An air cylinder tilts a grinding head by pushing and pulling on this post with up to 1.9 kN. The post stands on a flat steel yoke, and the cylinder's clevis holds it with a 16 mm pin whose axis is 65 mm above the yoke; the clevis has a 16 mm gap, is 32 mm high, and its slot ends 32 mm from the pin. In use the cylinder swings between 6 and 13 degrees from the yoke's plane, in grinding dust, on 40 machines a year.

The clevis gap sets the thickness. A 15 mm plate leaves 0.5 mm on each side, enough for paint and a little weld distortion. The post is laser-cut from S235, and its 16 mm hole is reamed so the pin doesn't rattle each time the load reverses.

It is 36 mm wide, which leaves 10 mm of steel beside the pin. At the foot, 1.9 kN x 65 mm bends a section of 15 x 36 mm to 38 MPa. The pin bears on the hole with 8 MPa.

The top ends 18 mm above the pin with 12 mm corner radii. Even at 13 degrees the post's edge stays about 13 mm short of the bottom of the clevis slot.

The part in CadQuery (millimetres):

```python
"""Tilt rod post, drawn lying flat: the pin's axis is z, y points up and the yoke's face lies at y = -65."""

import cadquery as cq

LUG = 15
CYL_PIN = 16
LEVER_TOP = 88
YOKE_T = 12
TILT_PIN = (-205, 165)

hole = CYL_PIN

high = TILT_PIN[1] - LEVER_TOP - YOKE_T

result = (
    cq.Workplane("XY")
    .polyline([(-18, -high), (18, -high), (18, 18), (-18, 18)])
    .close()
    .extrude(LUG)
    .edges("|Z and >Y")
    .fillet(12)
    .faces(">Z")
    .workplane(origin=(0, 0, LUG))
    .hole(hole)
)
```
